We need the front cover of a small closed pump impeller, 64 mm across and turning at 3,420 rpm in coolant, with its inlet eye. Take the underside of the six vanes as datum: they are 0.8 mm thick and stand between radii of 16.7 and 31.8 mm. A stationary sealing ring of 30.3 mm bore surrounds the eye from 4.2 to 7.2 mm below the datum, its cover (hole 32 mm) starts at 3.1 mm, and a 14 mm hub passes through the middle. A stage makes up to 0.6 bar, and 24,000 covers are used a year.

Disc and eye can be one drawn piece, which saves a joint right where the sealing surface must run true. I use 304 sheet, 0.6 mm thick: blank it, draw the eye as a cup and trim off the bottom.

The eye is 30 mm outside, for 0.3 mm of play in the ring, and reaches 7.6 mm below the datum, so it covers the ring's full height. Inside, 28.8 mm round the hub leaves π/4 × (28.8² − 14²) = 497 mm² for the flow.

The bend's inside radius is 1.2 mm, two thicknesses. The flat therefore starts at a radius of 16.2 mm, and the vanes land wholly on it for laser welding through the sheet. With its underside 0.6 mm below the datum, the disc clears the ring's cover by 2.5 mm.

The part in CadQuery (millimetres):

```python
"""Impeller shroud. The datum, the underside of the vanes, lies at Z = 8, and the eye points down."""

import cadquery as cq

IMPELLER_D, EYE_D, EYE_Z, SHROUD_T, SHROUD_BEND, SHROUD_Z = 64, 30, 0.4, 0.6, 1.2, 8

t = SHROUD_T
bend = SHROUD_BEND

shell = (
    cq.Workplane("XZ")
    .moveTo(EYE_D / 2, EYE_Z)
    .lineTo(EYE_D / 2, SHROUD_Z - t - bend)
    .tangentArcPoint((bend, bend))
    .lineTo(IMPELLER_D / 2, SHROUD_Z - t)
    .lineTo(IMPELLER_D / 2, SHROUD_Z)
    .lineTo(EYE_D / 2 + bend, SHROUD_Z)
    .tangentArcPoint((-(bend + t), -(bend + t)))
    .lineTo(EYE_D / 2 - t, EYE_Z)
    .close()
    .revolve(360, (0, 0, 0), (0, 1, 0))
)

result = shell
```
